This is the long member of a robot's camera boom, between its hinged hub and its camera head. Distances are from the pivot.

- Hub: 19.8 mm spigot from a shoulder at 22 to 38, with a 3 mm pin on the underside at 27.
- Head: 19.7 mm spigot from 289 to a shoulder at 305, with a 2.7 mm peg on the underside at 300.
- Pin and peg reach 10.8 mm from the boom's axis. They keep the camera square to the pivot.
- One 3 mm lead and two 1.5 mm wires run inside from the head. They must leave on the right-hand side, between 60 and 105.
- When level, the underside rests on a 20 mm rubber foot centred at 105.
- A knock can load the boom with 2.4 N m at the pivot before a clutch slips.
- Three a year, painted white.

The boom should be light, since its own weight loads the hinge. Drawn 6061-T6 tube, 22 mm by 1 mm, is sawn to 283 mm and fills the space between the shoulders. Its section modulus is 331 mm³, so 2.4 N m gives about 7 MPa.

The 20 mm bore leaves a thin gap for adhesive on both spigots. A notch at each end, 3.06 mm wide and through the lower wall only, drops over the pin or peg and sets the angle while the bond cures.

The leads leave through a slot 34 mm long and 7 mm wide, from 67 to 101. It is cut through one side wall. There it lies near the neutral axis for up-and-down bending and costs about 1 % of the stiffness; in the top or bottom wall it would cut the most stressed metal. Its length lets the 3 mm lead come out at a slant, without a sharp bend. The leads bear on the slot's edges and shift as the boom moves, and would chafe on sharp ones. So the edges are rounded to 0.4 mm, inside and out, which leaves about 0.2 mm of the 1 mm wall straight between the two roundings.

CAD program (CadQuery, mm):

```python
"""Boom tube. The origin is on the pivot and z runs along the boom; when it is level, x is up and y is to the right, seen from the pivot. The leads leave by the slot."""

import cadquery as cq

KEY_D = 3
KEY_AT = 5
KEY_PLAY = 0.06
BOOM_D, BOOM_WALL, BOOM_TUBE_END, BOOM_SLOT_Z, BOOM_SLOT = 22, 1, 305, 84, (34, 7)
BOOM_SLOT_EDGE_R = 0.4  # inside and out, so that the leads don't chafe
HUB_SHOULDER = 22


def key_notches(*ends, play=KEY_PLAY):
    """The notches for the key pins at these ends of a tube, seen along x."""
    width = KEY_D + play
    return cq.Workplane("YZ").pushPoints([(0, z) for z in ends]).slot2D(2 * KEY_AT + 1 + width, width, 90)


def make_keyed_tube(d, wall, length):
    return (
        cq.Workplane("XY")
        .circle(d / 2)
        .circle(d / 2 - wall)
        .extrude(length)
        .cut(key_notches(0, length).extrude(-d))
    )


def boom_slot():
    return cq.Workplane("XZ").center(0, BOOM_SLOT_Z).slot2D(*BOOM_SLOT, 90)


tube = (
    make_keyed_tube(BOOM_D, BOOM_WALL, BOOM_TUBE_END - HUB_SHOULDER)
    .translate((0, 0, HUB_SHOULDER))
    .cut(boom_slot().extrude(-BOOM_D))
)
# The slot's rims, without the short edges that run through the wall
tube = (
    tube.edges(
        cq.selectors.BoxSelector(
            (-BOOM_SLOT[1], 0, BOOM_SLOT_Z - BOOM_SLOT[0]),
            (BOOM_SLOT[1], BOOM_D, BOOM_SLOT_Z + BOOM_SLOT[0]),
        )
    )
    .filter(lambda edge: edge.Length() > 2 * BOOM_WALL)
    .fillet(BOOM_SLOT_EDGE_R)
)

result = tube
```
